A fitter locks the lift-off top of a current transformer with two cross pins, which he puts in and takes out with his fingers, often in a cramped panel; a 4 mm key should also work on them. Each pin passes through holes with a common clear way of 5.3 mm, and the plastic faces at its two ends are 37.2 mm apart. On the far face it takes an M5 x 0.8 nut 7.5 mm high. Springs inside and the screws that clamp the top to the busbar load each pin with up to 272 N across its axis. Round the hole the face is flat only to 4.5 mm from the axis on one side, where a rim 0.4 mm high begins. Indoor use, 40,000 pins a year.

In double shear, 272 N is 136 N a section, or about 11 MPa over the 12.7 mm² at the thread's root, so strength doesn't choose the steel. Plain C10C does, because it cold-heads well, and at 40,000 a year heading with a rolled thread and knurl wastes little metal. Nickel plating protects it.

The shank is 45 mm long: 37.2 through the housing, 7.5 through the nut and 0.3 beyond. Only the last 15 mm is threaded, so the pin is smooth in the holes near the head and threaded in those near the nut.

For fingers the head is 12 mm across and 7.5 high, with 40 straight grooves. A head that wide would rest on the rim, so it bears on a raised ring 8.6 mm across and 0.5 high, which fits inside the flat and holds the rest 0.1 mm clear. A hexagon socket, 4 mm across flats and 4 deep, takes the key.

The model, in build123d:

```python
"""Yoke screw."""

from build123d import *

ABOVE, BELOW = (Align.CENTER, Align.CENTER, Align.MIN), (Align.CENTER, Align.CENTER, Align.MAX)
THREAD = 5
SCREW_L = 45
KNOB_D = 12
HEAD_H = 7.5
CHAMFER = 0.5
KNURLS, KNURL_DEPTH = 40, 0.15
BEARING_D, BEARING_H = 8.6, 0.5  # heads and nuts bear inside the raised rim
SOCKET_AF, SOCKET_DEPTH = 4, 4


def knob(height):
    """The straight-knurled round of a screw head or nut."""
    with BuildPart() as part:
        with Locations((0, 0, BEARING_H)):
            Cylinder(KNOB_D / 2, height - BEARING_H, align=ABOVE)
        chamfer(part.edges().filter_by(GeomType.CIRCLE), CHAMFER)
        Cylinder(BEARING_D / 2, BEARING_H, align=ABOVE)
        with BuildSketch():
            with PolarLocations(KNOB_D / 2, KNURLS):
                RegularPolygon(KNURL_DEPTH, 4)
        extrude(amount=height, mode=Mode.SUBTRACT)
    return part.part


with BuildPart() as part:
    Cylinder(THREAD / 2, SCREW_L, align=BELOW)
    chamfer(part.edges().sort_by(Axis.Z)[0], CHAMFER)
    add(knob(HEAD_H))
    with BuildSketch(Plane.XY.offset(HEAD_H)):
        RegularPolygon(SOCKET_AF / 2, 6, major_radius=False)
    extrude(amount=-SOCKET_DEPTH, mode=Mode.SUBTRACT)

result = part.part
```
